This part holds a thumb tip back when a force-feedback glove brakes it. From the thumb's axis at the part's rear edge, z runs to the tip and y to the nail. The thumb's cloth cover is 10.7 mm in outside radius and ends round at z 21.5. A bubble panel 1.6 mm thick wraps the pad side; its tail, 9.6 mm wide, leaves round the nose and returns over the nail at 45°. A tape 7 × 0.3 mm lies at y 13.9 and pulls rearward with 22 N on a 2.9 mm hole at z 4.2. A tube cradle 14.6 mm wide rests at y 14.9. A cap stands on two 4 × 5 mm legs at x ±7.1, y 17.2, z 15, with 1.6 mm screws, and a 1.8 × 0.8 mm tie passes below them. A magnetic sensor sits near, so metal is barred. Yearly need: 100.

With metal barred and 100 a year, I print it in tough resin, standing on its nose with the open rear up. The thumb's seat then faces up, and supports mark only the outside and the tail's passage, not the skin's side.

It is a C, 14 mm in outside radius with a 1.7 mm wall, and its sides are open so that a broad thumb can spread. The thumb bears on a solid seat in the nose. The seat also joins the two jaws, which the off-centre pull tries to open. The panel's tail passes under the seat and out through a window 10 mm wide.

A 1 mm lip at the rear keeps the panel in, and a saddle 8 mm wide rests on the nail. On top, the tape buttons over a 3 mm post, which 22 N shear with only 22/7.1 = 3.1 MPa. The cap's seats have 1.25 mm pilot holes, 4.5 mm deep, for thread-forming screws, and a slot lets the tie through.

The model, in build123d:

```python
"""Thumb thimble."""

from build123d import *

CLOTH = 0.8
FINGERS = {  # knuckle x, z, spread, bend, first and second phalanx, gusset, band, lead of the brake lane
    "Index": (22.5, -7, -1, 3, 40, 23, 24, 31, 6),
    "Middle": (-2, -7, -1, 3, 40, 23, 24, 31, 6),
    "Ring": (-25, -19, -7, 3, 40, 23, 24, 31, 6),
    "Little": (-49.5, -31, -16, 3, 32, 19, 21, 25, 2),
}
SECOND_BAND = 10
THUMB_L = 40
THUMB_GUSSET = 11
THUMB_BAND = 15
GUSSET_R, SLEEVE_R, BAND_SEAT, TIP_R, TIP_L = 11.5, 11.8, 11.1, 9.9, 24
THIMBLE_AT, THIMBLE_R, THIMBLE_WALL, NOSE_Z, THIMBLE_SIDE, THIMBLE_CHEEK = 4, 12.5, 1.7, 16.5, 7, 9.4
THUMB_GROW = 1.5  # the thumb's thimble, panel and sleeve are this much larger in radius: 19.8 inside the cloth, and open at the sides
SEAT_R, SEAT_PLAN = 6, [(8, 12), (1, 16), (-3, 19.5), (-6, 17), (-16, 17)]  # the fingertip's seat in the nose: radius of its back, y and z of its rear edge
JAW_RISE = 9  # from here the sides of the lower jaw rise toward the nose; the tendon's 22 N open the C by 0.7 at most, at 18 MPa
PLATFORM_Y, PLATFORM_W, POST_Z, POST_D, POST_TOP = 12.4, 13, 4.2, 3, 15.6
SIDE_HOLE = (1.4, 9, 7.5)
TIP_PANEL = 1.1
MEMBRANE = 0.5
TAIL_W = 9.6
COLLAR_Y = (13.4, 19.7)
CAP_SCREW = (7.1, 15)
CAP_SEAT = 15.7
TIE_Z, TIE = 15, (1.8, 0.8)
TENDON_W = 7


def level(y):
    """A sketch plane at this y, whose coordinates are x and z; positive amounts go toward -y."""
    return Plane.XZ.offset(-y)


def block(x, y, z, frame=Location()):
    return frame * Solid.make_box(x[1] - x[0], y[1] - y[0], z[1] - z[0], Plane((x[0], y[0], z[0])))


def peg(d, start, end, frame=Location()):
    run = Vector(end) - Vector(start)
    return frame * Solid.make_cylinder(d / 2, run.length, Plane(start, z_dir=run))


def rounded(points, radius):
    with BuildSketch() as sketch:
        with BuildLine():
            FilletPolyline(*points, radius=radius, close=True)
        make_face()
    return sketch.sketch


def sleeve_form(profile, grow=0.0):
    """A finger's shape from (radius, z) points; a radius of 0 closes the tip."""
    points = [(r + grow, z) if r else (0, z + grow) for r, z in profile]
    with BuildPart() as form:
        with BuildSketch(Plane.XZ):
            with BuildLine():
                if points[-1][0]:
                    Spline(*points)
                    Line(points[-1], (0, points[-1][1]))
                else:
                    Spline(*points[:-3])
                    Line(*points[-4:-2])
                    Spline(*points[-3:], tangents=((0, 1), (-1, 0)))
                Polyline((0, points[-1][1]), (0, points[0][1]), points[0])
            make_face()
        revolve(axis=Axis.Z)
    return form.part


def gusset_profile(length):
    return [(GUSSET_R, -4), (GUSSET_R, length)]


def first_profile(gusset, band, length, rim):
    neck = GUSSET_R - CLOTH
    swell = [(SLEEVE_R, (band + length) / 2 + 1)] * (length - band > 15)
    return [(neck, -6), (neck, gusset / 4), (neck, gusset - 4), (neck + 0.1, gusset - 0.5), (BAND_SEAT, band - 1.5), (BAND_SEAT + 0.05, band + 3), *swell, (rim, length - 2)]


def second_profile(length):
    return [(9.3, -6), (10.3, -3), (10.7, 0), (BAND_SEAT, SECOND_BAND - 4), (BAND_SEAT, SECOND_BAND + 3), (TIP_R + CLOTH, length - 1)]


PAD_R = THIMBLE_R - THIMBLE_WALL - TIP_PANEL - MEMBRANE
PROFILES = {
    "Gusset": gusset_profile(FINGERS["Index"][6]),
    "Little gusset": gusset_profile(FINGERS["Little"][6]),
    "Thumb gusset": gusset_profile(THUMB_GUSSET),
    "First sleeve": first_profile(*FINGERS["Index"][6:8], FINGERS["Index"][4], GUSSET_R),
    "Little first sleeve": first_profile(*FINGERS["Little"][6:8], FINGERS["Little"][4], GUSSET_R),
    "Thumb sleeve": first_profile(THUMB_GUSSET, THUMB_BAND, THUMB_L, PAD_R + THUMB_GROW + CLOTH),
    "Second sleeve": second_profile(FINGERS["Index"][5]),
    "Little second sleeve": second_profile(FINGERS["Little"][5]),
    "Tip sleeve": [(9.2, -5), (TIP_R, -1), (9.5, 2.5), (PAD_R, THIMBLE_AT + 1), (PAD_R, 14.5), (5.4, 21.5), (0, TIP_L)],
    "Thumb tip sleeve": [(9.8, -5), (10.4, -2), *((PAD_R + THUMB_GROW, z) for z in (2.5, THIMBLE_AT + 1, 14.5)), (5.4 + THUMB_GROW, 22.5), (0, TIP_L + THUMB_GROW)],
}
LINING_R = THIMBLE_R - THIMBLE_WALL


def capsule(radius):
    with BuildPart() as body:
        with BuildSketch(Plane.XZ):
            with BuildLine():
                Polyline((0, NOSE_Z + radius), (0, 0), (radius, 0), (radius, NOSE_Z))
                RadiusArc((radius, NOSE_Z), (0, NOSE_Z + radius), -radius)
            make_face()
        revolve(axis=Axis.Z, revolution_arc=360)
    return Rot(0, 0, 90) * body.part


grow = THUMB_GROW
finger = PROFILES["Thumb tip sleeve"]

(x, z), nail, window = CAP_SCREW, Pos(0, grow, 0), Pos(0, 0, NOSE_Z) * Rot(-45, 0, 0)
outside, lining, pad, side, ways = THIMBLE_R + grow, LINING_R + grow, PAD_R + grow, THIMBLE_SIDE + grow, (-TAIL_W / 2 - 0.2, TAIL_W / 2 + 0.2)
with BuildPart() as passage:
    add(peg(2 * lining, (ways[0], 0, NOSE_Z), (ways[1], 0, NOSE_Z)))
    add(capsule(lining), mode=Mode.INTERSECT)
    add([peg(2 * (SEAT_R + grow), (-outside, 0, NOSE_Z), (outside, 0, NOSE_Z)), block((-20, 20), (0, 20), (-20, 20), window)], mode=Mode.SUBTRACT)
with BuildPart() as seat:
    with BuildSketch(Plane.YZ):
        Polygon((2 * outside, SEAT_PLAN[0][1]), (2 * outside, 40), (SEAT_PLAN[-1][0], 40), *SEAT_PLAN[::-1], align=None)
    extrude(amount=2 * outside, both=True)
    add(Pos(0, 0, -THIMBLE_AT) * sleeve_form(finger), mode=Mode.SUBTRACT)
with BuildPart() as hollow:
    add(capsule(lining))
    with BuildSketch(Plane.YZ):
        add(rounded([(-side, 2.5), (side, 2.5), (side, NOSE_Z + 6), (3.2 - side, NOSE_Z + 6), (-side, JAW_RISE)], 1.5))
    extrude(amount=outside + 1, both=True)  # open sides
    add(seat.part, mode=Mode.SUBTRACT)
with BuildPart() as cup:
    add(capsule(outside))
    add(block((-PLATFORM_W / 2, PLATFORM_W / 2), (THIMBLE_SIDE, COLLAR_Y[0]), (0, z + 3), nail))
    with BuildSketch(level(CAP_SEAT + grow)):
        with Locations((-x, z), (x, z)):
            RectangleRounded(4, 5, 1)  # seats of the cap's legs
    extrude(amount=CAP_SEAT - THIMBLE_SIDE)
    add(hollow.part, mode=Mode.SUBTRACT)
    add(passage.part, mode=Mode.SUBTRACT)
    with BuildSketch(*(Plane.YZ.offset(s * (outside + THIMBLE_CHEEK + grow) / 2) for s in (-1, 1))):  # beside the seat, the open sides run on to a round end
        with Locations((0, NOSE_Z)):
            Circle(side)
            Rectangle(2 * side, NOSE_Z - 4, align=(Align.CENTER, Align.MAX))
    extrude(amount=(outside - THIMBLE_CHEEK - grow) / 2, both=True, mode=Mode.SUBTRACT)
    with BuildSketch():
        Circle(lining)
        Circle(pad + 0.4, mode=Mode.SUBTRACT)
    extrude(amount=1)  # the lip that keeps the panel in
    with BuildSketch(Plane.XY.offset(1)):
        Circle(lining)
        Circle(pad, mode=Mode.SUBTRACT)
        Rectangle(8, 2 * lining, align=(Align.CENTER, Align.MIN), mode=Mode.INTERSECT)
    extrude(amount=NOSE_Z - 4)  # saddle on the nail
    add(block((-20, 20), (-4 - 2 * grow, 3 + 2.6 * grow), (-1, 4)), mode=Mode.SUBTRACT)  # slits in the rear ring
    add([block(ways, (y, 14 + grow), (SEAT_R + grow, top), window) for y, top in ((0, lining + 0.1), (3.6, outside))], mode=Mode.SUBTRACT)
    add(block((-TENDON_W / 2 - 0.3, TENDON_W / 2 + 0.3), (PLATFORM_Y, COLLAR_Y[1]), (-1, z + 4), nail), mode=Mode.SUBTRACT)
    add(peg(POST_D, (0, PLATFORM_Y, POST_Z), (0, POST_TOP, POST_Z), nail))
    chamfer(cup.edges().filter_by(GeomType.CIRCLE).filter_by(lambda e: abs(e.radius - POST_D / 2) < 0.01).sort_by(Axis.Y)[-1], 0.4)
    add([peg(SIDE_HOLE[0], (s * outside, *SIDE_HOLE[1:]), (s * 4.2, *SIDE_HOLE[1:]), nail) for s in (-1, 1)], mode=Mode.SUBTRACT)
    add(block((-outside, outside), (10.4, 10.5 + TIE[1]), (TIE_Z - TIE[0] / 2 - 0.1, TIE_Z + TIE[0] / 2 + 0.1), nail), mode=Mode.SUBTRACT)
    add([peg(1.25, (s * x, CAP_SEAT, z), (s * x, CAP_SEAT - 4.5, z), nail) for s in (-1, 1)], mode=Mode.SUBTRACT)

result = cup.part
```
